What is needed: a cover for the lamp opening in the back wall of a robot's goods bay, 6,000 a year.

- The opening is 72 × 14 mm with round ends, in a flat plastic wall 3 mm thick.
- The cover sits on the rear of that wall. The nearest obstacles are two bosses, 100 mm to each side of the opening's middle.
- A row of LEDs shines forward from a board about 17 mm behind the cover. Guests should see an even glow, not separate points.
- Splashes and wet cloths must not get through to the board.
- No load beyond a fingertip through the opening.

The opening is flat, so the cover can be flat too, and sheet cut on a steel-rule die is enough. A moulded lens would need a tool to make the same shape. Opal polycarbonate spreads the light of the LEDs and doesn't crack under a fingertip. At 1 mm it is stiff enough across a 14 mm opening and still cuts cleanly.

I make it 84 × 26 mm, so it overlaps the opening by 6 mm all round. That band takes a continuous line of glue, which keeps splashes from the board. The lens ends 42 mm from the middle, well clear of the bosses. Its corners have a 4 mm radius, so no sharp point starts to peel.

CAD program (CadQuery, mm):

```python
"""Lamp lens."""

import cadquery as cq

LAMP_WINDOW = (72, 14)

LAMP_LENS, LENS_T = (LAMP_WINDOW[1] + 12, LAMP_WINDOW[0] + 12, 4), 1
w, h, r = LAMP_LENS

result = (
    cq.Workplane("XY")
    .rect(w, h)
    .extrude(LENS_T)
    .edges("|Z")
    .fillet(r)
)
```
